- Takes up the length error in a robot's shoulder joint so that the arm has no end play. Needed in two places, so 600 a year.
- Place one: between the outer ring of a roller bearing and the hub that clamps it, inside a Ø105.93 bore. The hub's nose touches from Ø103 outward.
- Place two: over a Ø100.02 journal, between a Ø104 shoulder and the inner ring of a 100 mm ball bearing.
- Both gaps are nominally 0.47 mm but vary from arm to arm, and are measured at assembly. Each has to end up 0.03 mm tight.
- Static clamping only; greased or dry.

One ring can serve both places if it fits over the journal and inside the bore. A Ø100.2 hole clears the journal by 0.18 mm, and a Ø105.8 outside clears the bore by 0.13 mm. The ring is then 2.8 mm wide and covers both contact faces.

A stack of ready-made foils could not hit a 0.03 mm nip reliably. The blanks are therefore laser cut from 1 mm spring steel strip and ground on both faces to the measured gap plus 0.03 mm, which is 0.5 mm at the nominal gap. The thick blank covers any gap likely to turn up, and is easier to cut flat than a thin one.

Spring steel is hard enough not to bed in under the clamping load, so the preload stays. A film of oil keeps off rust.

CAD program (build123d, mm):

```python
"""J2 shim."""

import math
from collections import namedtuple
from build123d import *

LEAD_IN = 0.5
PITCH = {2.5: 0.45, 3: 0.5, 4: 0.7, 5: 0.8, 6: 1.0, 8: 1.25, 10: 1.0, 16: 1.5}
SHIM_BORE = 100.2
SHIM_D = 105.8
SHIM_T = 0.5
Seat = namedtuple("Seat", "face d depth lead", defaults=(LEAD_IN,))


def face(origin, normal, u):
    return Plane(origin=origin, x_dir=u, z_dir=normal)


def outline(points, radius=0):
    turning = sum(a[0] * b[1] - a[1] * b[0] for a, b in zip(points, [*points[1:], points[0]]))
    with BuildSketch() as sketch:
        Polygon(*(points if turning > 0 else points[::-1]), align=None)
        if radius:
            fillet(sketch.vertices(), radius)
    return sketch.sketch


def disc(d):
    with BuildSketch() as sketch:
        Circle(d / 2)
    return sketch.sketch


def chamfered(profile):
    """A corner with a third number is broken by that much."""
    points = []
    for before, corner, after in zip(profile[-1:] + profile[:-1], profile, profile[1:] + profile[:1]):
        if len(corner) < 3 or not corner[2]:
            points.append(tuple(corner[:2]))
            continue
        for other in (before, after):
            share = corner[2] / math.dist(corner[:2], other[:2])
            points.append(tuple(c + (o - c) * share for c, o in zip(corner[:2], other)))
    return points


def spin(profile, plane=Plane.XY, mode=Mode.ADD):
    """Revolves (r, z) corners about a plane's z."""
    section = face(plane.origin, -plane.y_dir, plane.x_dir)
    revolve(section * outline(chamfered(profile)), Axis(plane.origin, plane.z_dir), mode=mode)


def drill_depth(holes):
    return holes.depth + (3 * PITCH[holes.d] if holes.kind == "tap" else 0)


def cut(*features):
    for f in features:
        if isinstance(f, Seat):
            r = f.d / 2
            mouth = [(r, -f.lead), (r + f.lead, 0)] if f.lead else []
            spin([(0, -f.depth), (r, -f.depth), *mouth, (r + f.lead, 1), (0, 1)], f.face, Mode.SUBTRACT)
            continue
        r = f.d / 2
        low = [(0, -drill_depth(f)), (r - PITCH[f.d] / 2, -drill_depth(f)), (r - PITCH[f.d] / 2, -f.depth)] if f.kind == "tap" else [(0, -f.depth)]
        top = [(r, -f.head[1]), (f.head[0] / 2, -f.head[1]), (f.head[0] / 2, 0)] if f.head else [(r, 0)]
        with BuildPart() as tool:
            spin([*low, (r, -f.depth), *top, (0, 0)])
        with Locations(f.face), Locations(*f.spots):
            add(tool.part, mode=Mode.SUBTRACT)


Z = (0, 0, 1)


def j2_shim():
    return pierced(disc(SHIM_D), (((0, 0),), SHIM_BORE)), SHIM_T, []


def flat(sketch, t, cuts=()):
    with BuildPart() as part:
        extrude(sketch, t, dir=Z)
        cut(*cuts)
    return part.part


def pierced(blank, *holes):
    with BuildSketch() as sketch:
        add(blank)
        for spots, d in holes:
            with Locations(*spots):
                Circle(d / 2, mode=Mode.SUBTRACT)
    return sketch.sketch


plate = j2_shim

result = flat(*plate())
```
